Needed 20,000 times a year, this is the swinging half of a ring that clamps a 65 mm lens barrel in felt squeezed to 0.4 mm; a mark on the lens is read against its top. From the lens axis, with angles counted upward from the right, it holds a 3 mm spring pin at 37.8 mm and 41°, either side of a 7.3 mm lug, and a steel ring, 8.92 mm across and 2.5 mm thick, with its outer face at 41.3 mm and its centre 1.1 mm short of the 225° radius, inside a pocket 12 mm wide that is open to 42 mm. On that radius a sprung bolt with a 2.5 mm tip rests at 39 mm, must be lifted as the band shuts, and then runs through the steel ring to 34.5 mm, drawing with 510 N and pressing inward with 295 N. The fixed half runs 4.3 mm past that radius towards the band, and its lip reaches over the band's end from 40 mm out.

A slim curved part with a fork and a tongue suits die casting in A380. The parting lies at mid-width and the tongue is open to both die halves, so no slides are needed.

The band is 16 mm wide and 4.4 mm thick, flaring towards the split, where the latch load sits outside its centreline. I estimate 125 to 150 MPa there against a yield of 160 MPa, which must be tested.

The tongue is 11 mm wide. On its arc the tip passes just under 0.5 mm below the resting bolt, and a 22° ramp lifts the bolt clear. The steel ring has a 9 mm seat, 2.5 mm deep. The hollow below is blind, with 0.9 mm of metal left to the bore, so bolt and grease stay off the lens.

At the hinge a 7.8 mm slot leaves two cheeks of 4.1 mm to grip the pin. A V-groove on top is the index line.

CAD program (CadQuery, mm):

```python
"""Band."""

from math import cos, radians, sin, sqrt, tan
import cadquery as cq

WIDTH = 16
LENS_D, LINER_T, LINER_SQUEEZE = 65, 0.5, 0.1
BORE_R = LENS_D / 2 + LINER_T - LINER_SQUEEZE  # the ring is round when it is clamped on the barrel
BAND_R, BAND_BLEND, FLARE_ANGLE = 37.3, 10, 209
BAND_EDGE_R = 1.3
BORE_EDGE_R = 1.5
END_EDGE_R = 0.6
DRAFT = 1.5
STOCK = 0.4
SLOPE = tan(radians(DRAFT))
INDEX_W = 0.7
CLEAR_R = 27  # outlines close inside the bore
WALL = 3.2
HINGE_ANGLE, HINGE_R = 41, 37.8
KNUCKLE_R, KNUCKLE_L, KNUCKLE_ANGLE, KNUCKLE_CORNER_R = 4.2, 6, 54, 2
SHOULDER = 4.7
FORK_W = 7.8
PIN_D = 3
PIN_SINK_D = 3.8
LATCH_ANGLE = 225
LIP_V = 8.8
SPLIT_V, SPLIT_GAP, BAND_END_U = 4.3, 1.1, 39.5
TONGUE_W, TONGUE_U, TONGUE_TIP_U, TONGUE_TIP_T, TIP_CHAMFER = 11, 41.3, 38.1, 2, 0.7
LEAD_ANGLE, HEEL_V, HOLLOW_U, DRILL_POINT = 22, 6.6, 33.8, 118
EYE_D = 9
EYE_BORE = 7
EYE_T = 2.5
EYE_V = 1.1
LEAD = tan(radians(LEAD_ANGLE))


def polar(r, angle, across=0):
    c, s = cos(radians(angle)), sin(radians(angle))
    return cq.Vector(r * c - across * s, r * s + across * c)


def uv(u, v):
    return polar(u, LATCH_ANGLE, -v)


def pq(p, q):
    return polar(HINGE_R + p, HINGE_ANGLE, q)


def at(point, y=0):
    """A point of the ring's outline, in space."""
    return (point.x, y, point.y)


PIN = pq(0, 0)
HINGE = cq.Plane(origin=at(PIN), xDir=at(PIN), normal=(0, -1, 0))  # x is p, y is q
TONGUE_TIP_V = EYE_V - EYE_D / 2 - (TONGUE_U - TONGUE_TIP_U) / LEAD
END_V = SPLIT_V + SPLIT_GAP


def normal(a, b):
    """The outward normal of a side; the band's outline runs clockwise."""
    side = (b - a).normalized()
    return cq.Vector(-side.y, side.x)


def inset(a, b, c, distance):
    """The corner b between the sides ab and bc, moved in from both."""
    m, n = normal(a, b), normal(b, c)
    return b - (m + n) * (distance / (1 + m.dot(n)))


def blend_center(ring, corner):
    """Centre of the blend between the ring and the side that leaves it for a corner."""
    along = (corner - ring).normalized()
    across = ring - along * ring.dot(along)
    height = across.Length + BAND_BLEND
    return across.normalized() * height + along * sqrt((BAND_R + BAND_BLEND) ** 2 - height**2)


def band_section(y):
    """The band's outline at a distance from the die's parting, drawn in by the draft."""
    d = y * SLOPE
    brow, flare = uv(BAND_END_U, END_V + 2), polar(BAND_R, FLARE_ANGLE)
    rise, corner = polar(BAND_R, KNUCKLE_ANGLE), pq(KNUCKLE_R, KNUCKLE_L)
    inner = [
        pq(-KNUCKLE_R, 0),
        pq(-KNUCKLE_R, SHOULDER - 1),
        pq(CLEAR_R - HINGE_R, SHOULDER + 3.5),
        uv(CLEAR_R, END_V),
        uv(BAND_END_U, END_V),
        brow,
    ]
    brow_center = inset(inner[-2], brow, flare, KNUCKLE_CORNER_R)
    corner_center = inset(rise, corner, pq(KNUCKLE_R, 0), KNUCKLE_CORNER_R)
    flare_center, rise_center = blend_center(flare, brow), blend_center(rise, corner)
    flare_normal, rise_normal = normal(brow, flare), normal(rise, corner)
    ring_r, knuckle_r = BAND_R - d, KNUCKLE_R - d
    corner_r, blend_r = KNUCKLE_CORNER_R - d, BAND_BLEND + d
    return (
        cq.Workplane("XZ", origin=(0, -y, 0))
        .polyline(
            [inset(*inner[i : i + 3], d) for i in range(4)]
            + [brow_center + polar(corner_r, LATCH_ANGLE)]
        )
        .tangentArcPoint(brow_center + flare_normal * corner_r, relative=False)
        .polyline([flare_center - flare_normal * blend_r], includeCurrent=True)
        .tangentArcPoint(flare_center.normalized() * ring_r, relative=False)
        .threePointArc((0, ring_r), rise_center.normalized() * ring_r)
        .tangentArcPoint(rise_center - rise_normal * blend_r, relative=False)
        .polyline([corner_center + rise_normal * corner_r], includeCurrent=True)
        .tangentArcPoint(corner_center + polar(corner_r, HINGE_ANGLE), relative=False)
        .polyline([pq(knuckle_r, 0)], includeCurrent=True)
        .threePointArc(pq(0, -knuckle_r), pq(-knuckle_r, 0))
        .close()
        .val()
    )


def bore_core():
    """Half the bore as cast: stock, draft and rounded mouth."""
    r, y = BORE_R - STOCK, WIDTH / 2
    setback = BORE_EDGE_R * tan(radians(45 - DRAFT / 2))
    rise = setback * cos(radians(DRAFT))
    return (
        cq.Workplane("XY")
        .polyline([(0, 0), (r - y * SLOPE, 0), (r - rise * SLOPE, rise - y)])
        .tangentArcPoint((r + setback, -y), relative=False)
        .polyline([(r + 2, -y), (r + 2, -y - 1), (0, -y - 1)], includeCurrent=True)
        .close()
        .revolve(360, (0, 0), (0, 1))
    )


def band_blank():
    """The band as the two die halves form it."""
    # Half ring, flared at the split, with the knuckle at its other end
    half = cq.Workplane(obj=cq.Solid.makeLoft([band_section(0), band_section(WIDTH / 2)], True))
    half = half.faces("<Y").edges(cq.selectors.LengthNthSelector(-1)).fillet(BAND_EDGE_R)
    half = half.cut(bore_core())
    end_face = cq.selectors.NearestToPointSelector(at(uv(BORE_R + WALL, END_V), -WIDTH / 4))
    half = half.faces(end_face).edges("not >Y").fillet(END_EDGE_R)

    # Tongue: its lead-in lifts the bolt; its inside, lined as far as the bolt's axis, carries the bolt's thrust to the barrel
    # and then falls away, so that only felt swings past the lens
    heel = [uv(CLEAR_R, LIP_V), uv(BAND_R, LIP_V), uv(TONGUE_U, HEEL_V)]
    tip = [uv(TONGUE_TIP_U, TONGUE_TIP_V)] + [
        uv(TONGUE_TIP_U - t, TONGUE_TIP_V - TIP_CHAMFER) for t in (TIP_CHAMFER, TONGUE_TIP_T)
    ]
    end = (tip[1] + tip[2]) * 0.5
    tongue = (
        cq.Workplane("XZ")
        .polyline([*heel, uv(TONGUE_U, EYE_V - EYE_D / 2), *tip, uv(BORE_R - STOCK, EYE_V)])
        .close()
        .extrude(TONGUE_W / 2, taper=DRAFT)
        .edges(cq.selectors.NearestToPointSelector(at(end, -TONGUE_W / 2)))
        .chamfer(TIP_CHAMFER)
    )
    blank = half.union(tongue).mirror("XZ", union=True)

    # Index line
    index = cq.Workplane("XZ").center(0, BAND_R).polygon(4, INDEX_W * sqrt(2)).extrude(-WIDTH)
    return blank.cut(index)


band = band_blank().cut(cq.Workplane("XZ").circle(BORE_R).extrude(WIDTH / 2, both=True))

# Fork and pin hole
fork = (
    cq.Workplane(HINGE)
    .center(0, SHOULDER - 2 * KNUCKLE_R)
    .box(4 * KNUCKLE_R, 4 * KNUCKLE_R, FORK_W)
)
band = (
    band.cut(fork)
    .copyWorkplane(cq.Workplane("XZ", origin=at(PIN, -WIDTH / 2)))
    .cskHole(PIN_D, PIN_SINK_D, 90)
)

# The eye's seat, over a blind hollow that keeps bolt and grease from the lens
point = EYE_BORE / 2 / tan(radians(DRILL_POINT / 2))
eye = (
    cq.Workplane("XZ")
    .polyline(
        [
            uv(HOLLOW_U, EYE_V),
            uv(HOLLOW_U + point, EYE_V + EYE_BORE / 2),
            uv(TONGUE_U - EYE_T, EYE_V + EYE_BORE / 2),
            uv(TONGUE_U - EYE_T, EYE_V + EYE_D / 2),
            uv(TONGUE_U, EYE_V + EYE_D / 2),
            uv(TONGUE_U, EYE_V),
        ]
    )
    .close()
    .revolve(360, uv(0, EYE_V), uv(1, EYE_V))
)

result = band.cut(eye)
```
